Where a drone's outer wing panel plugs on, the centre wing needs an end plate that takes the panel's twist, up to about 3 N·m. Hirers will join and part it hundreds of times.

All positions are from the axis of the 18 mm spar tube, which ends flush with the plate's outer face:

- a 6 mm steel incidence pin on the panel, 46 mm ahead and 0.5 mm below
- an 8 mm lock pin on the panel, 48 mm behind and 0.5 mm below
- a connector body, 16 x 8 mm, fixed here, 24 mm behind and 0.5 mm below
- carbon strips, 8 x 2 mm, under both skins, 10 mm ahead, with a 2 mm web between them that enters from below and is cut down to 3 mm deep where it crosses the plate

The wing's chord here is 233 mm, its leading edge 71 mm ahead. A channel 9 mm deep backs that edge. No flap reaches this far out, so both skins run to the trailing edge. 200 a year.

Twist reaches the plate as a push on the incidence pin: 3 N·m over 46 mm is 65 N. In 6 mm birch plywood that is 65 / (6 x 6) = 1.8 MPa on the hole, low enough for wood that is joined and parted again and again. The thickness also gives the pins a longer guide.

The plate is laser-cut, so all the joint's holes come from one cut and keep their pitch. Both pin holes are 0.2 mm over size: enough to go together by hand, while the spar takes the bending.

The connector's window is 16.2 x 8.2 mm, to locate it for bonding. Notches for the carbon strips open outward and the web's opens below.

As there is no flap here, the plate runs on to 20 mm from the trailing edge and keeps the skins apart there. In front, a stepped tongue carries the channel. Two slots, 20 x 7 and 19 x 11 mm, take out weight.

The model, in CadQuery:

```python
"""End rib. x runs aft and z up; the spar tube's axis is at x = 74, z = 4.5, and y = 0 is the middle of the plate's thickness."""

import math
import cadquery as cq

LEFT, RIGHT = -1, 1
SIDES = (LEFT, RIGHT)
TOP, BOTTOM = 1, -1
BOND = 0.15  # epoxy line between a skin and what it covers
WING_SKIN = 1
EDGE = 0.7  # half the thickness of a trailing edge
THICK_PLY, WEB = 6, 2  # plywood frames
STRIP_THICK = 0.5


class Side:
    """One face of an aerofoil, in chords: a curve from the nose that runs out in a straight slope."""

    def __init__(self, nose, crest, handle, straight, slope):
        self.nose, self.crest, self.handle, self.straight, self.slope = nose, crest, handle, straight, slope


class Panel:
    """A straight-tapered panel from y0 to y1, with the x of its leading and trailing edge at both ends."""

    def __init__(self, y0, y1, lead, trail, upper, lower, skin):
        self.y0, self.y1, self.lead, self.trail = y0, y1, lead, trail
        self.upper, self.lower, self.skin = upper, lower, skin


INCIDENCE = 3
JOINT_Y, JOINT_GAP = 447, 0.3
WING_UPPER = Side(0.05, (0.17, 0.11), 0.5, 0.7, 0.16)
WING_LOWER = Side(0.02, (0.06, 0.04), 0.22, 0.36, math.tan(math.radians(INCIDENCE)))  # the rear of the underside is level at this incidence
CENTRE = Panel(BOND, JOINT_Y - JOINT_GAP, (15, 3), (284, 236), WING_UPPER, WING_LOWER, WING_SKIN)
SPAR_X = 74
SPAR_Z = 4.5
SPAR_D = 18
SPAR_WEB_X = SPAR_X - SPAR_D / 2 - 0.1 - WEB / 2  # the main spar's web is bonded along the spar tube
CAP_WIDTH, CAP_THICK = 8, 2  # carbon caps; at 11 kg and 4 g they hold the skins' strain to 0.15 %
COMB_BACK, RIB_NOSE, TONGUE_NOSE = 3, 10, 3.5  # the depth of a web or stringer where it crosses a rib; from the leading edge to a rib's step and to its tongue in the strip
LEAD_X, LEAD_Z = 98, 4  # way of the servo leads behind the spar
LOCK_X = 122
LOCK_D = 8
DOWEL_X = 28
DOWEL_D = 6
PLUG_WIDTH = 16
PLUG_THICK = 8
END_RIB = (CENTRE, CENTRE.y1 - THICK_PLY / 2, THICK_PLY)


def between(y, y0, y1, values):
    return values[0] + (values[1] - values[0]) * (y - y0) / (y1 - y0)


def window(x0, x1, z0, z1):
    """A block right through the plate."""
    return cq.Workplane("XY").box(x1 - x0, 2 * THICK_PLY, z1 - z0).translate(((x0 + x1) / 2, 0, (z0 + z1) / 2))


def chord_at(panel, y):
    return between(y, panel.y0, panel.y1, panel.lead), between(y, panel.y0, panel.y1, panel.trail)


def foil_points(panel, face, lead, trail, inset=0.0, steps=12):
    """(x, height) along the curved front of one face, inset from the outside."""
    side, chord = panel.upper if face == TOP else panel.lower, trail - lead
    net = [(0, 0), (0, side.nose), side.crest, *[(x, (1 - x) * side.slope) for x in (side.handle, side.straight)]]
    net = [cq.Vector(lead + x * chord, z * chord + (EDGE if z else 0)) for x, z in net]
    points = []
    for k in range(steps + 1):
        row = net
        while len(row) > 2:
            row = [a + (b - a) * (k / steps) for a, b in zip(row, row[1:])]
        at, way = row[0] + (row[1] - row[0]) * (k / steps), (row[1] - row[0]).normalized()
        points.append((at.x + inset * way.y, at.y - inset * way.x))
    return points


def slope_height(panel, face, trail, x, inset=0.0):
    """Height of the straight rear of one face."""
    slope = (panel.upper if face == TOP else panel.lower).slope
    return EDGE + slope * (trail - x) - inset * math.hypot(1, slope)


def foil_height(panel, face, x, y, inset=0.0):
    lead, trail = chord_at(panel, y)
    points = foil_points(panel, face, lead, trail, inset, 60)
    for (x0, z0), (x1, z1) in zip(points, points[1:]):
        if x <= x1:
            return face * between(x, x0, x1, (z0, z1))
    return face * slope_height(panel, face, trail, x, inset)


def foil(panel, lead, trail, inset=0.0, short=0.0):
    """A whole section in the plane XZ, ending so far short of the trailing edge."""
    end = trail - short
    upper, lower = ([(x, face * z) for x, z in foil_points(panel, face, lead, trail, inset)] for face in (TOP, BOTTOM))
    return (
        cq.Workplane("XZ")
        .spline(upper, parameters=list(range(len(upper))))
        .lineTo(end, slope_height(panel, TOP, trail, end, inset))
        .lineTo(end, -slope_height(panel, BOTTOM, trail, end, inset))
        .lineTo(*lower[-1])
        .spline(lower[::-1], parameters=list(range(len(lower))))
        .close()
    )


def rib_blank(panel, y, thick):
    """A rib from its tongue in the nose strip on into the trailing edge."""
    lead, trail = chord_at(panel, y + thick / 2)

    def inside(depth):
        return foil(panel, lead, trail, panel.skin + BOND + depth, 12 + 10 * depth).extrude(thick / 2, both=True)

    body = inside(0).intersect(window(lead + RIB_NOSE, trail - 20, -40, 40))
    tongue = inside(STRIP_THICK + 0.1).intersect(window(lead + TONGUE_NOSE, lead + RIB_NOSE, -40, 40))
    return body.union(tongue)


def cap_edges(panel, face, y, depth, play=0.0):
    """(x, z) of both edges of a spar cap, so deep under its outside."""
    return [(x, foil_height(panel, face, x, y, panel.skin + BOND + depth)) for x in (SPAR_WEB_X + s * (CAP_WIDTH / 2 + play) for s in SIDES)]


def web_height(panel, face, y):
    """Where the spar's web meets a cap."""
    return min((foil_height(panel, face, SPAR_WEB_X + s * WEB / 2, y, panel.skin + BOND + CAP_THICK + 0.08) for s in SIDES), key=abs)


def cap_notch(panel, face, y):
    a, b = cap_edges(panel, face, y, CAP_THICK + 0.1, 0.1)
    return cq.Workplane("XZ").polyline([a, b, (b[0], 40 * face), (a[0], 40 * face)]).close().extrude(THICK_PLY, both=True)


panel, y, thick = END_RIB

holes = (
    cq.Workplane("XZ")
    .moveTo(SPAR_X, SPAR_Z).circle((SPAR_D + 0.2) / 2)
    .moveTo(DOWEL_X, LEAD_Z).circle((DOWEL_D + 0.2) / 2)
    .moveTo(LOCK_X, LEAD_Z).circle((LOCK_D + 0.2) / 2)
    .moveTo((144 + 164) / 2, 3).slot2D(164 - 144, 7)
    .moveTo((37 + 56) / 2, 4).slot2D(56 - 37, 11)
    .moveTo(LEAD_X, LEAD_Z).rect(PLUG_WIDTH + 0.2, PLUG_THICK + 0.2)
    .extrude(THICK_PLY, both=True)
)

# For the spar's caps and web
web_notch = window(SPAR_WEB_X - WEB / 2 - 0.1, SPAR_WEB_X + WEB / 2 + 0.1, -40, web_height(panel, BOTTOM, y) + COMB_BACK + 0.1)

result = (
    rib_blank(panel, y, thick)
    .cut(holes)
    .cut(cap_notch(panel, TOP, y + thick / 2))
    .cut(cap_notch(panel, BOTTOM, y + thick / 2))
    .cut(web_notch)
)
```
